A removable panel in a survey boat's sloping starboard flank is the door to a battery. The part needed here holds that panel flush and carries its seal.

All positions lie in the flank's plane: x from the transom, u up the slope from the sheer.

- Panel: 3 mm thick, corners at (408, 11), (704, 11), (687, 128), (408, 128), radius 4 mm.
- The flank's skin is 2.3 mm ASA; its opening is 0.8 mm larger than the panel all round.
- Fourteen M3 screws stand 7 mm inside the panel's edge. Their blind nuts have collars 6 mm in diameter and 6.4 mm long, and 14 mm flanges that bear from behind; each collar holds the panel 4 mm off its seat.
- The seal is 4 mm thick when squeezed. It is a band 8 mm wide, 0.5 mm inside the panel's edge, with an eye 16 mm in diameter round each screw.
- A battery 132 x 58 x 72 mm must pass.
- Salt spray and brief immersion. Make 40 a year.

The panel must end flush with the skin, so the frame bonds behind the flank and steps inward. I rout it from ASA sheet, which bonds well to the skin and needs no mould.

The total thickness is 7 mm: 3 mm of panel, 4 mm of squeezed seal and a 2.3 mm ledge, less the 2.3 mm of skin in front of the frame. A 4.7 mm deep rebate leaves a ledge of 2.3 mm for the blind nuts. The rebate follows the flank's opening, 0.8 mm outside the panel.

The ledge reaches 15 mm inside the panel's edge. A 14 mm nut flange, centred 7 mm in, therefore bears fully with 1 mm to spare. The seal's eyes reach 7 + 8 = 15 mm in, just to the ledge's edge, so the ledge can be no narrower. Fourteen 6.1 mm holes take the collars. The opening left is 87 mm up the slope and about 250 mm long, enough for the battery's 58 mm side.

The outer rim runs 6 mm beyond the panel, which gives a 5.2 mm bonding lap behind the skin. The back is one flat face, so the sheet needs machining from one side only.

CAD program (CadQuery, mm):

```python
"""Starboard panel frame."""

from math import ceil
import cadquery as cq

WALL = 2.3
SEAL_T = 4
OPENING_R = 8
SCREW_LINE = 7
SCREW_PITCH = 60
NUT_HOLE = 6.1
PANEL = [(408, 11), (704, 11), (687, 128), (408, 128)]  # x, and the way up the flank from the sheer
PANEL_T, PANEL_R, PANEL_GAP = 3, 4, 0.8
PANEL_LAP, PANEL_LEDGE = 6, 15  # each panel is the door to a battery, and shuts on a rebated frame
FRAME_T = PANEL_T + SEAL_T


def panel_outline(grow):
    return cq.Workplane("XY").polyline(PANEL).close().offset2D(grow, "intersection")


def panel_block(grow):
    radius = PANEL_R + grow if grow > -PANEL_R else OPENING_R
    return panel_outline(grow).extrude(FRAME_T).edges("|Z").fillet(radius)


def screw_line():
    """Places round the panel's edge: one in each corner, and evenly spaced between the corners."""
    spots = set()
    for edge in panel_outline(-SCREW_LINE).edges().vals():
        n = ceil(edge.Length() / SCREW_PITCH)
        for k in range(n + 1):
            p = edge.positionAt(k / n)
            spots.add((round(p.x, 1), round(p.y, 1)))
    return sorted(spots)


rim, rebate, opening = (panel_block(grow) for grow in (PANEL_LAP, PANEL_GAP, -PANEL_LEDGE))
screws = cq.Workplane("XY").pushPoints(screw_line()).circle(NUT_HOLE / 2).extrude(FRAME_T)

result = rim.cut(opening).cut(screws).cut(rebate.translate((0, 0, WALL)))
```
